- Links a hollow plunger rod to the suction cup below it, and supports the plunger's spring.
- Datum: the top face of the cup's metal fitting.
- Fitting: G3/8 inside, threaded to 12 mm deep, with a counterbore 17.4 mm across and 3.15 mm deep for a 14 x 2 mm O-ring.
- Rod: 11.95 mm, with an M10 x 1 end 12 mm long below a shoulder. Air passes through it and must not leak.
- Spring: 16.5 mm outside, round the rod; it must stay centred.
- At full stroke the guide above comes down to 39 mm from the datum.
- Load: 700 N pulling down.
- Cups are changed on the robot with ordinary spanners.
- 800 a year, in oily air.

Three jobs share one axis, so I nest them. A hexagon 22 mm across flats and 9 mm high has a pocket in its top, 17.5 mm wide and 6 mm deep, where the spring stands with 0.5 mm of play all round. The rod's shoulder seats on the 3 mm floor.

The M10 x 1 thread runs through floor and stud, 13 mm in all, so the rod's 12 mm end screws fully home and its air goes straight into the cup. A parallel thread and a bare metal shoulder don't seal reliably, so the rod is screwed in, free of grease, with an anaerobic thread sealant that cures on stainless steel and nickel. Outside, the G3/8 stud is 10 mm long and doesn't reach the end of the fitting's thread.

Under the hexagon, a 14.2 mm groove holds the O-ring inside the counterbore. The wall there is 2.1 mm, about 80 mm², so 700 N gives only 9 MPa. Free-cutting steel turned from hexagon bar suits two threads and a thin wall, and nickel plating keeps rust off the thread that is undone at each cup change.

CAD program (build123d, mm):

```python
"""Foot. Seats the spring in a pocket, is tapped through for the rod, and carries the cup on a G3/8 stud. Origin under the hexagon."""

import math
from build123d import *

M10X1 = (10, 1, 9)
G3_8 = (16.66, 1.337, 15.3)
EDGE, LEAD_IN = 0.5, 0.3  # chamfers: on edges and hole mouths, and on small ones
FOOT_AF, FOOT_H, FOOT_CORNER_D = 22, 9, 24.4
FOOT_THREAD_L = 10
SEAL_GROOVE_D = 14.2
SEAL_GROOVE_W = 3.15
FOOT_POCKET_D = 17.5
FOOT_POCKET = 6
RELIEF_W = 2  # thread reliefs


def half_section(*points):
    """A closed outline of (diameter, z) points, to be revolved about z."""
    with BuildSketch(Plane.XZ) as section:
        with BuildLine():
            Polyline([(d / 2, z) for d, z in points], close=True)
        make_face()
    return section.sketch


def hexagon(across_flats):
    with BuildSketch() as outline:
        RegularPolygon(across_flats / 2, 6, major_radius=False)
    return outline.sketch


def hex_outside(across_flats, bottom, top, corner=None):
    """Turned outline of a hexagon, with its 30 degree chamfers, from the bottom up."""
    face, corner = across_flats - 0.4, corner or across_flats * 1.16
    rise = (corner - face) / 2 * math.tan(math.radians(30))
    return [(face, bottom), (corner, bottom + rise), (corner, top - rise), (face, top)]


def stud(thread, shoulder, length, relief_d=None, relief_w=RELIEF_W):
    """Turned outline of a thread that hangs under a shoulder, from its tip up."""
    d, pitch, _ = thread
    lead = round(0.7 * pitch, 1)
    relief_d = relief_d or d - 2 * lead
    return [(d - 2 * lead, shoulder - length), (d, shoulder - length + lead), (d, shoulder - relief_w), (relief_d, shoulder - relief_w), (relief_d, shoulder)]


FOOT_OUTSIDE = hex_outside(FOOT_AF, 0, FOOT_H, FOOT_CORNER_D)
FOOT_FLOOR = FOOT_H - FOOT_POCKET
FOOT_INSIDE = [(FOOT_POCKET_D + 2 * EDGE, FOOT_H), (FOOT_POCKET_D, FOOT_H - EDGE), (FOOT_POCKET_D, FOOT_FLOOR), (M10X1[0] + 2 * LEAD_IN, FOOT_FLOOR)]

with BuildPart() as foot:
    revolve(half_section((M10X1[0], -FOOT_THREAD_L), *stud(G3_8, 0, FOOT_THREAD_L, SEAL_GROOVE_D, SEAL_GROOVE_W), *FOOT_OUTSIDE, *FOOT_INSIDE,
                         (M10X1[0], FOOT_FLOOR - LEAD_IN)), Axis.Z)
    extrude(hexagon(FOOT_AF), FOOT_THREAD_L, both=True, mode=Mode.INTERSECT)

result = foot.part
```
